- The last piece of a robot arm: it carries the gripper and houses its electrical connections.
- Datum: its rear face, on an 88 mm sleeve. The sleeve has a 59.97 mm spigot 3.5 mm high with a 1.5 mm O-ring round it. On a 76 mm circle it has M3 threads at ±25°, 155° and 205°, and a 3 mm dowel at 90° that stands out 4 mm.
- Tool face 36 mm ahead of the datum, to ISO 9409-1-50-4-M6.
- Two M12 × 1 panel sockets side by side, and two M5 push buttons 10 mm long for teaching by hand.
- Inside: a round board of 54 mm, with plugs and leads. Its three screw holes lie on a 38 mm circle at 90°, 200° and 340°.
- Load: 12 kg; up to 70 N m of bending or twist in a stop.
- IP54. People touch it.
- 300 needed yearly.

Most of the head is round, so it is turned from 6061-T6, then milled, tumbled to take off sharp edges, and anodised.

A room 60 mm across and 21 mm deep takes board and leads, and its mouth centres the head on the spigot. A rebate there squeezes the O-ring to 1.15 mm. Three M2.5 threads in the room's roof hold the board. The tool face has the 31.5 mm pilot, seven M6 threads and a 6 mm pin hole on the 50 mm circle. The threads' drill holes end 4 mm short of the room, so they can't leak.

Outside, the head tapers from 88 to 73 mm before it steps down to the 63 mm face. The four M3 screws sit in notches that open forward beside that face, so a straight key reaches them.

The M12 sockets need a flat to seal on. It lies 37 mm from the axis, and the sockets stand 20 mm apart. The buttons have small spot-faced seats in the round side.

The model, in CadQuery:

```python
"""Tool head. z runs forward from the axis of J5, the wrist joint behind it; the rear face, the brief's datum, lies at z = 163."""

import math
import cadquery as cq

TOOL_LENGTH = 199  # J5 to the tool face
HEAD_SEAM = 163
WRIST_RADIUS = 44
HEAD_CONE = (167, 190, 36.5)  # from, to, radius at the end
TOOL_FACE, TOOL_CIRCLE, TOOL_PILOT, TOOL_PILOT_DEPTH = 63, 50, 31.5, 9  # ISO 9409-1-50-4-M6, with its pin hole and three more M6
HEAD_ROOM = 60
HEAD_ROOF = 184
HEAD_DOWEL = (3, 8)
HEAD_SCREW_CIRCLE, HEAD_SCREW_SEAT, HEAD_SCREW_TURNS = 76, 170, (-25, 25, 155, 205)
SOCKET_FLAT, SOCKET_Z, SOCKET_PITCH = 37, 173, 20  # two M12 A-coded sockets, IEC 61076-2-101
BUTTON_Z, BUTTON_TURNS, BUTTON_SEAT = 171, (168, 182), 41
TOOL_BOARD = (54, 0, 38, 0)
BOARD_SCREW_TURNS = (90, 200, 340)
PITCH = {2: 0.4, 2.5: 0.45, 3: 0.5, 4: 0.7, 5: 0.8, 6: 1, 10: 1, 12: 1}  # M10 and M12 are fine
CLEAR = {2.5: 2.9, 3: 3.4, 4: 4.5, 5: 5.5, 6: 6.6, 10: 11}
GROOVE = {1: (0.75, 1.4), 1.5: (1.15, 2), 2: (1.5, 2.65)}  # by an O-ring's cord: the height that it is squeezed to, and the groove's width


def chamfered(outline):
    """The corners r, z of a turned outline; a third number breaks that corner by so much."""
    corners = []
    for k, (r, z, *size) in enumerate(outline):
        for other in (outline[k - 1], outline[(k + 1) % len(outline)]) if size else ():
            length = math.dist((r, z), other[:2])
            corners.append((r + (other[0] - r) * size[0] / length, z + (other[1] - z) * size[0] / length))
        corners += [] if size else [(r, z)]
    return corners


def turned(outline):
    """The solid that an outline r, z sweeps about z."""
    return cq.Workplane("XZ").polyline(chamfered(outline)).close().revolve(360, (0, 0), (0, 1))


def circle_of(diameter, turns, z):
    """Places on a screw circle."""
    points = [(diameter / 2 * math.cos(math.radians(a)), diameter / 2 * math.sin(math.radians(a))) for a in turns]
    return cq.Workplane("XY", origin=(0, 0, z)).pushPoints(points)


def evenly(count, start=0):
    return [start + 360 * k / count for k in range(count)]


def blind_holes(places, d, depth, kind, side=1):
    """Cutters for like tapped or reamed holes, with the drill's foot below; side -1 looks to the rear."""
    core, extra = (d - PITCH[d], 2 * PITCH[d]) if kind == "tap" else (d - 0.2, 1)
    foot = places.circle(core / 2).extrude(-side * (depth + extra))
    return places.circle(d / 2).extrude(-side * depth).union(foot)


def loose(d):
    """The reamed hole that a dowel slides into."""
    return d + 0.02


HEAD_CORD = 1.5
TOOL_PIN_TURN = 90
HEAD_NOTCH = 6


def tool_head_outline():
    z0, z1, r = HEAD_CONE
    floor, room, (height, width) = TOOL_LENGTH - TOOL_PILOT_DEPTH, HEAD_ROOM / 2, GROOVE[HEAD_CORD]
    return [(room, HEAD_SEAM + height, 0.2), (room + width, HEAD_SEAM + height), (room + width, HEAD_SEAM),
            (WRIST_RADIUS, HEAD_SEAM, 0.2), (WRIST_RADIUS, z0), (r, z1), (r - 1, z1 + 1.5), (r - 2.5, z1 + 2.5),
            (TOOL_FACE / 2, z1 + 2.5), (TOOL_FACE / 2, TOOL_LENGTH, 0.8), (TOOL_PILOT / 2, TOOL_LENGTH, 0.5), (TOOL_PILOT / 2, floor),
            (0, floor), (0, HEAD_ROOF), (room, HEAD_ROOF)]


def make_tool_head():
    head = turned(tool_head_outline())

    # flat for the sockets
    head = head.cut(
        cq.Workplane("XY")
        .box(60, 10, 40, centered=(True, False, True))
        .translate((0, -SOCKET_FLAT - 10, SOCKET_Z))
    )

    # notches over the head screws
    notch = (
        cq.Workplane("XY", origin=(0, 0, HEAD_SCREW_SEAT))
        .center(HEAD_SCREW_CIRCLE / 2 + 5, 0)
        .slot2D(10 + HEAD_NOTCH, HEAD_NOTCH)
        .extrude(TOOL_LENGTH - HEAD_SCREW_SEAT)
    )
    for turn in HEAD_SCREW_TURNS:
        head = head.cut(notch.rotate((0, 0, 0), (0, 0, 1), turn))

    # from the tool face
    pin, *screws = evenly(8, TOOL_PIN_TURN)
    head = head.cut(blind_holes(circle_of(TOOL_CIRCLE, screws, TOOL_LENGTH), 6, 9, "tap"))
    head = head.cut(blind_holes(circle_of(TOOL_CIRCLE, [pin], TOOL_LENGTH), 6, 9, "ream"))
    head = head.cut(
        circle_of(HEAD_SCREW_CIRCLE, HEAD_SCREW_TURNS, HEAD_SCREW_SEAT)
        .circle(CLEAR[3] / 2)
        .extrude(HEAD_SEAM - HEAD_SCREW_SEAT)
    )

    # from behind
    head = head.cut(blind_holes(circle_of(TOOL_BOARD[2], BOARD_SCREW_TURNS, HEAD_ROOF), 2.5, 4.6, "tap", side=-1))
    head = head.cut(
        blind_holes(circle_of(HEAD_SCREW_CIRCLE, [90], HEAD_SEAM), loose(HEAD_DOWEL[0]), HEAD_DOWEL[1] / 2 + 0.5, "ream", side=-1)
    )

    # for the sockets
    head = head.cut(
        cq.Workplane("XZ", origin=(0, -SOCKET_FLAT, SOCKET_Z))
        .pushPoints([(SOCKET_PITCH / 2, 0), (-SOCKET_PITCH / 2, 0)])
        .circle(12 / 2)
        .extrude(-13)
    )

    # for the two teach buttons
    for turn in BUTTON_TURNS:
        x, y = math.cos(math.radians(turn)), math.sin(math.radians(turn))
        seat = cq.Plane(origin=(BUTTON_SEAT * x, BUTTON_SEAT * y, BUTTON_Z), xDir=(0, 0, -1), normal=(x, y, 0))
        head = head.cut(cq.Workplane(seat).circle(8 / 2).extrude(4))
        head = head.cut(cq.Workplane(seat).circle(5 / 2).extrude(-12))
    return head


result = make_tool_head()
```
